The crate's end door needs a plate for the brand and the model, read from in front. The printed field is 68 × 35 mm.

It goes on the outside of three upright steel wires, 3.8 mm thick and 38 mm apart. Take the middle one as datum. Horizontal door wires stand proud of the uprights above and below and leave 79 mm of clear height between them.

The plate must survive claws, chewing and washing, and must have no edge that cuts a hand or a tongue. The door is dipped and baked with the plate already on it, so nothing may melt or come loose in the oven. Quantity: 100,000 a year.

The oven and the dog's teeth rule out a plastic badge or an adhesive, so the plate is DC01 steel strip, 0.8 mm thick, welded to the wires and painted with them.

It measures 90 × 41 mm, which frames the printed field and fits easily into the 79 mm height. The corners have a 2 mm radius, and tumbling takes the burr off the edges.

A flat plate on a round wire gives a poor, wandering spot weld. So four dimples, 7 mm across and 0.8 mm deep, are embossed after blanking, to concentrate the current. They are 76 mm apart across the plate, which puts them on the two outer wires, and 14 mm apart along each wire. The plate runs 7 mm past their centres at each end. The middle wire is left unwelded.

CAD program (CadQuery, mm):

```python
"""Nameplate. Four dimples are its weld projections, two on each outer upright."""

import cadquery as cq

STRIP_T = 0.8
PITCH = 38
PLATE_W = 90
PLATE_H = 41
PLATE_R = 2
DIMPLE_D, DIMPLE_H, DIMPLE_SPAN = 7, 0.8, 14


plate = (
    cq.Workplane("XY", origin=(0, 0, DIMPLE_H))
    .rect(PLATE_W, PLATE_H)
    .extrude(STRIP_T)
    .edges("|Z")
    .fillet(PLATE_R)
)

cone = cq.Solid.makeCone(DIMPLE_D / 6, DIMPLE_D / 2, DIMPLE_H)
dimples = (
    cq.Workplane("XY")
    .rarray(2 * PITCH, DIMPLE_SPAN, 2, 2)
    .eachpoint(lambda loc: cone.moved(loc))
)

result = plate.union(dimples).cut(dimples.translate((0, 0, STRIP_T)))
```
